Design the shell of a plug-in fan tray, 3,000 a year. Datum: x from the front panel's top end, y back from its face, z from mid-width.

It slides in a bay spanning x 19–943, z ±76, to y 77 (154 for x < 54); spring fingers earth its long sides. M3-threaded flanges, 147.2 outside, fasten between them: panel at x 28+151n (seven), y 8.2; fan bulkhead at x 93+166n (six), y 21.7; connector housing at x 28.2, y 57/125; its lid at x 37.8, y 80/125. Housing and lid fill x 20–46 to y 139, where a floating connector's edge, z 72.6, needs a stop 1.2 away.

Six 140 mm fans, centred at x 148+144n, reach y 64 with their screws. Keep 12 mm fingers out, 70% open.

At x 953.5, z ±47, M4 screws clamp the panel's ear (back y 0.8) to the chassis (y 2), over 5 × 77 foam at x 952. Extraction pulls 500 N.

The long sides must be smooth and conductive, so I use bare galvanised steel, 1.2 mm, turret punched and folded. Every M3 hole is countersunk to 5 mm, so the heads lie flush under the spring fingers.

The back is the finger guard: hexagons 8 mm across flats at a pitch of 9.24. They are 9.2 corner to corner and 75% open, with webs just over one sheet thickness. Each fan has its own field about 137 square, with solid borders between.

At the top end there is no back. The long sides run on as cheeks to y 139, where they take the housing's and lid's screws. The inner face at z 73.8 stops the connector.

The far end wall folds up from the back, and two 24 mm lips screw it to the long sides. Its front edge turns out behind the ear. That flange fills the 1.2 mm between panel and chassis, with a 7 × 80 slot for the foam and 5.5 mm screw holes. One long side also has a notch at its rear edge and two tooling holes.

The part in FreeCAD (millimetres):

```python
"""Body. Long sides, far end wall, and the back, which is the inlet guard.

x is the brief's x, and y is the brief's z. z runs forward from the back's outer face, which is at the brief's y 68.
"""

import FreeCAD as App
import Part
from FreeCAD import Vector

T, FACE_T = 1.2, 0.8
BEND = 2 * T
RELIEF = 2
GAP = 0.2
LIP, LIP_SCREW = 12.8, 8.2                  # screwed flanges: height, and height of the screw
COLLAR_H = 1.2                              # M3 tapped collars
CSK_D, CSK_HOLE = 5, 3.3                    # their countersinks
M3 = 3
LENGTH = 960
HEIGHT = 150
MID = HEIGHT / 2
INNER = MID - T - GAP                       # half the width over the lips that slide between the body's walls
CAPTIVE_IN = 6.5
CAPTIVE_SPAN = 94
EAR_SET, EAR_HOLE, SLOT_W, SLOT_L = 1, 5.5, 7, 80
GASKET_IN = 8
FAN_PITCH = 144
FAN_FIRST = 148
FAN_XS = [FAN_FIRST + i * FAN_PITCH for i in range(6)]
BODY_X0, BODY_X1, DEPTH = 20, 942, 68
FRONT = FACE_T + GAP                        # where the walls end behind the faceplate
TOWER_X1, TOWER_Y, CHEEK_R = 46, 139, 3
CHEEK_X1 = TOWER_X1 + GAP - RELIEF
FAR_EAR = LENGTH - BODY_X1 + T
NOTCH_X0, NOTCH_X1, NOTCH_Y, NOTCH_DROP = 58, 76, 57, 5
TOOLING_XS, TOOLING_Y, TOOLING_D = (62.5, 75.5), 19, 3.3
INLET = dict(firsts=[x - 64 for x in FAN_XS], columns=[17] * len(FAN_XS), rows=15, flats=8, dx=8, dy=9.24)      # finger guard inside the chassis's shield, 75% open
PLATE_Y = 13.5
FACE_SCREW_XS = [28 + 151 * i for i in range(7)]
PLATE_SCREW_XS = [93 + 166 * i for i in range(6)]
END_SCREW_YS = (57, 125)
COVER_SCREW_YS = (80, 125)
FAR_SCREW_Y, FAR_LIP_L = 40, 24
WALL_SCREWS = {"face": [(x, LIP_SCREW) for x in FACE_SCREW_XS],
               "plate": [(x, PLATE_Y + LIP_SCREW) for x in PLATE_SCREW_XS],
               "end": [(BODY_X0 + LIP_SCREW, y) for y in END_SCREW_YS],
               "cover": [(TOWER_X1 - LIP_SCREW, y) for y in COVER_SCREW_YS],
               "far": [(BODY_X1 - LIP_SCREW, FAR_SCREW_Y)]}

ORIGIN = Vector(0, 0, 0)
INWARD = Vector(0, -1, 0)                   # into the part from the side at y = +MID


def prism(points, direction):
    """A closed polygon, extruded."""
    return Part.Face(Part.makePolygon(points + points[:1])).extrude(direction)


def with_mirror(shape):
    """The shape and its mirror image across y = 0."""
    return shape.fuse(shape.mirror(ORIGIN, Vector(0, 1, 0)))


def flange(x0, x1, edge, height, turn=0):
    """A bend and its flange from x0 to x1 with the outer face at y = edge, turned about z."""
    y, diagonal = edge - BEND, 0.5 ** 0.5

    def arc(radius):
        return Part.Arc(
            Vector(x0, y, BEND - radius),
            Vector(x0, y + radius * diagonal, BEND - radius * diagonal),
            Vector(x0, y + radius, BEND),
        ).toShape()

    side = [Vector(x0, edge, BEND), Vector(x0, edge - T, BEND)]
    if height > BEND:
        side[1:1] = [Vector(x0, edge, height), Vector(x0, edge - T, height)]
    start = Part.makeLine(Vector(x0, y, T), Vector(x0, y, 0))
    profile = Part.Wire([arc(BEND), Part.makePolygon(side), arc(BEND - T), start])
    solid = Part.Face(profile).extrude(Vector(x1 - x0, 0, 0))
    return solid.rotated(ORIGIN, Vector(0, 0, 1), turn)


def screwed_lips(x0, x1, screw_xs):
    """Two flanges that fit between the body's walls, with tapped M3 collars drawn inward."""
    screws = [Vector(x, INNER, LIP_SCREW) for x in screw_xs]
    collars = [Part.makeCylinder((M3 + T) / 2, T + COLLAR_H, p, INWARD) for p in screws]
    holes = [Part.makeCylinder(M3 / 2, T + COLLAR_H, p, INWARD) for p in screws]
    return with_mirror(flange(x0, x1, INNER, LIP).fuse(collars).cut(holes))


def ear_flange(half, reach):
    """Turns out of an end wall behind the faceplate's ear, with holes for the captive screws and the gasket's slot."""
    holes = [
        Part.makeCylinder(EAR_HOLE / 2, T, Vector(s * CAPTIVE_SPAN / 2, BEND, reach - CAPTIVE_IN), INWARD)
        for s in (-1, 1)
    ]
    slot = Part.makeBox(SLOT_L, T, SLOT_W, Vector(-SLOT_L / 2, BEND - T, reach - GASKET_IN - SLOT_W / 2))
    return flange(-half, half, BEND, reach - EAR_SET).cut(holes + [slot])


def honeycomb(blank, height, t, firsts, columns, rows, flats, dx, dy):
    """Fields of hexagonal holes in a web of this height; every second column is one hole shorter."""
    corner = flats / 3 ** 0.5
    half = [(0, -flats / 2), (corner / 2, -flats / 2), (corner, 0), (corner / 2, flats / 2), (0, flats / 2)]
    hexagon = half[1:4] + [(-u, v) for u, v in half[3:0:-1]]
    long, short = ([(k - (n - 1) / 2) * dy for k in range(n)] for n in (rows, rows - 1))
    up = Vector(0, 0, t)

    def edge(x, side):                      # up the web, round one side of a long column
        return [
            Vector(x, -height / 2, 0),
            *[Vector(x + side * u, y + v, 0) for y in long for u, v in half],
            Vector(x, height / 2, 0),
        ]

    fields, strips = [], []
    for first, count in zip(firsts, columns):
        outline = edge(first + (count - 1) * dx, 1) + edge(first, -1)[::-1]
        fields.append(prism(outline, up))
        for x in (first + i * dx for i in range(1, count, 2)):
            strip = prism(edge(x + dx, -1) + edge(x - dx, 1)[::-1], up)
            holes = [prism([Vector(x + u, y + v, 0) for u, v in hexagon[:3] + hexagon[3:]], up) for y in short]
            strips.append(strip.cut(holes))
    border = blank.cut(fields)
    return border.fuse(strips)


x0, x1, wall_h = TOWER_X1 + GAP, BODY_X1 - BEND, DEPTH - FRONT
half, screw = INNER - BEND, DEPTH - FAR_SCREW_Y

wall = prism([Vector(x, MID, z) for x, z in [
    (BODY_X0, DEPTH - TOWER_Y), (CHEEK_X1, DEPTH - TOWER_Y), (CHEEK_X1, BEND),
    (BODY_X1, BEND), (BODY_X1, wall_h), (BODY_X0, wall_h),
]], INWARD * T)
cheek_edges = [
    e for e in wall.Edges
    if e.BoundBox.ZMax < DEPTH - TOWER_Y + 1 and e.BoundBox.YLength > T / 2
]
wall = wall.makeFillet(CHEEK_R, cheek_edges)

countersinks = []
for row in WALL_SCREWS.values():
    for x, y in row:
        p = Vector(x, MID, DEPTH - y)
        countersinks.append(Part.makeCylinder(CSK_HOLE / 2, T, p, INWARD))
        countersinks.append(Part.makeCone(CSK_D / 2, 0, CSK_D / 2, p, INWARD))
walls = with_mirror(wall.cut(countersinks).fuse(flange(x0, x1 - T, MID, BEND)))

back = Part.makeBox(x1 - T - x0, 2 * (MID - BEND), T, Vector(x0, BEND - MID, 0)).fuse(
    Part.makeBox(T, 2 * half, T, Vector(x1 - T, -half, 0))
)

ear = ear_flange(half, FAR_EAR)
ear.Placement = App.Placement(
    Vector(BODY_X1 - T, 0, DEPTH - FACE_T - BEND),
    App.Rotation(Vector(0, 1, 0), Vector(0, 0, 1), Vector(1, 0, 0)),
)
lips = screwed_lips(screw - FAR_LIP_L / 2, screw + FAR_LIP_L / 2, [screw])
lips.Placement = App.Placement(             # its lips are screwed to the long walls
    Vector(BODY_X1, 0, 0),
    App.Rotation(Vector(0, 0, 1), Vector(0, 1, 0), Vector(-1, 0, 0)),
)
far_wall = flange(-half, half, BODY_X1, DEPTH - FACE_T - BEND, -90)

body = walls.fuse([back, far_wall, ear, lips])

# notch and tooling holes in the long side at y = +MID
notch = Part.makeBox(
    NOTCH_X1 - NOTCH_X0, NOTCH_DROP, DEPTH - NOTCH_Y, Vector(NOTCH_X0, MID - NOTCH_DROP, 0)
)
tooling = [
    Part.makeCylinder(TOOLING_D / 2, NOTCH_DROP, Vector(x, MID, DEPTH - TOOLING_Y), INWARD)
    for x in TOOLING_XS
]
body = body.cut([notch] + tooling).removeSplitter()

result = honeycomb(body, 2 * (MID - BEND), T, **INLET)
Part.show(result)
```
